- Closes the rear of a machine's sheet steel hood, keeps the hood square when it is lifted off, and fixes it to the deck.
- Datum: deck top and centreline, in mm.
- Hood skin, inside: 597.6 wide, 483.8 high, top corners of radius 73.8. It is 1.2 steel, coated after this piece is joined to it.
- The hood's feet turn inwards along both sides and cover the deck's outer 22.
- The deck's rear edge is 12.7 high and stands 1.2 in front of the hood's rear edge. It has M4 threads at x 0 and ±200, 6.35 below the deck's top.
- A rear cover begins 12.7 below the deck's top.
- The whole hood weighs about 11 kg.
- 120 a year.

A flat back in the same steel as the skin can be welded to it and coated with it. The step at the deck's edge fixes the sheet at 1.21 mm, which brings the back flush with the hood's rear edge.

The blank follows the skin's inside. Along the straight sides it turns forward in flanges that lap the skin by 38 mm. They give room for spot welds and stiffen both sheets against racking. Over the top and its corners there is no flange: bending one on a 74 mm radius would need a forming tool. That edge is stitch welded.

At the bottom a tab 548 mm wide passes between the hood's feet with 4 mm to spare on each side. It laps the deck's rear edge and ends 0.5 mm above the rear cover. Three 4.5 mm holes meet the deck's threads, and their screws are reached from behind.

The model, in CadQuery:

```python
"""Hood back. The deck's top lies at z = 205, its centreline at x = 0, and the hood's rear edge at y = 550."""

import math

import cadquery as cq

WIDTH = 600
DEPTH = 550
TOP_Z = 690
DECK_Z, DECK_T = 205, 12.7
HOOD_T = 1.21
BEND_R = 1.6
LIP = 22
BASE_TOP = DECK_Z - DECK_T
HOOD_R = 75
HOOD_LAP = 38
BACK_SCREWS = [(x, DECK_Z - DECK_T / 2) for x in (-200, 0, 200)]
CLEARANCE = {3: 3.4, 4: 4.5, 5: 5.5, 6: 6.6}
BEND_RELIEF = 2

HOOD_BEND = BEND_R + HOOD_T


def make_hood_back():
    foot, edge, inside, shoulder = DECK_Z + HOOD_BEND, WIDTH / 2 - HOOD_T - HOOD_BEND, DEPTH - HOOD_T, TOP_Z - HOOD_R
    c45 = math.sqrt(0.5)
    corner_x, corner_r = WIDTH / 2 - HOOD_R, HOOD_R - HOOD_T

    # Flat sheet: the arch, narrowed below its shoulders, with a screw tab at the foot
    back = (
        cq.Workplane("XZ", origin=(0, DEPTH, 0))
        .moveTo(0, BASE_TOP + 0.5)
        .lineTo(WIDTH / 2 - LIP - 4, BASE_TOP + 0.5)
        .lineTo(WIDTH / 2 - LIP - 4, foot)
        .lineTo(edge, foot)
        .lineTo(edge, shoulder)
        .lineTo(WIDTH / 2 - HOOD_T, shoulder)
        .threePointArc(
            (corner_x + corner_r * c45, shoulder + corner_r * c45),
            (corner_x, TOP_Z - HOOD_T),
        )
        .lineTo(0, TOP_Z - HOOD_T)
        .mirrorY()
        .extrude(HOOD_T)
    )

    # Side flanges, folded forward
    flange = (
        cq.Workplane("XY", origin=(edge, inside, foot + BEND_RELIEF))
        .moveTo(0, 0)
        .threePointArc((BEND_R * c45, BEND_R * c45 - BEND_R), (BEND_R, -BEND_R))
        .lineTo(BEND_R, HOOD_T - HOOD_LAP)
        .lineTo(HOOD_BEND, HOOD_T - HOOD_LAP)
        .lineTo(HOOD_BEND, -BEND_R)
        .threePointArc((HOOD_BEND * c45, HOOD_BEND * c45 - BEND_R), (0, HOOD_T))
        .close()
        .extrude(shoulder - foot - 2 * BEND_RELIEF)
    )
    back = back.union(flange).union(flange.mirror("YZ"))

    # Screw holes
    holes = (
        cq.Workplane("XZ", origin=(0, DEPTH, 0))
        .pushPoints(BACK_SCREWS)
        .circle(CLEARANCE[4] / 2)
        .extrude(HOOD_T)
    )
    return back.cut(holes)


result = make_hood_back()
```
